Leads run across the open deck of a lunar orbiter, from a central box to the instruments. They need shelter from sunlight and from technicians' hands.

- Cover a straight run of 400 mm.
- The lead is 3 mm thick. Its middle lies 5.5 mm above the flat, painted deck, and it enters and leaves at the ends.
- The lead is laid after the cover is in place, so it must pass through freely.
- The deck beneath may not be drilled for this part.
- Launch gives 6 g; afterwards the part lives in vacuum and full sun.
- Six a year.

With no drilling allowed, the cover has to be glued down, and with six a year it should come from stock. A length of aluminium 6063 channel does both jobs: it is sawn to 400 mm and laid with its open side on the deck.

The channel is 25 mm wide and 12 mm high with 1.5 mm walls. Inside, 22 × 10.5 mm is left. The lead's top is at 7 mm, so it has 3.5 mm of free height and can be threaded from either open end.

The two edges give 2 × 1.5 × 400 = 1,200 mm² of bond. The duct weighs about 75 g, or 4.4 N at 6 g, which loads the glue by less than 0.01 MPa. No flanges or screws are needed.

The part in FreeCAD (millimetres):

```python
"""Medium duct, drawn upside down: its closed back is z = 0, and the open side at z = 12 is turned down on to the deck."""

import FreeCAD as App
import Part
from FreeCAD import Vector

DUCT_WIDTH, DUCT_HEIGHT, DUCT_WALL = 25, 12, 1.5
DUCT_NAMES = {500: "Long duct", 400: "Medium duct", 185: "Short duct", 150: "Stub duct"}
DUCT_LENGTHS = {name: length for length, name in DUCT_NAMES.items()}
piece = "Medium duct"

length = DUCT_LENGTHS[piece]
channel = Part.makeBox(length, DUCT_WIDTH, DUCT_HEIGHT, Vector(0, -DUCT_WIDTH / 2, 0))
inside = Part.makeBox(
    length,
    DUCT_WIDTH - 2 * DUCT_WALL,
    DUCT_HEIGHT,
    Vector(0, -DUCT_WIDTH / 2 + DUCT_WALL, DUCT_WALL),
)

result = channel.cut(inside)
Part.show(result)
```
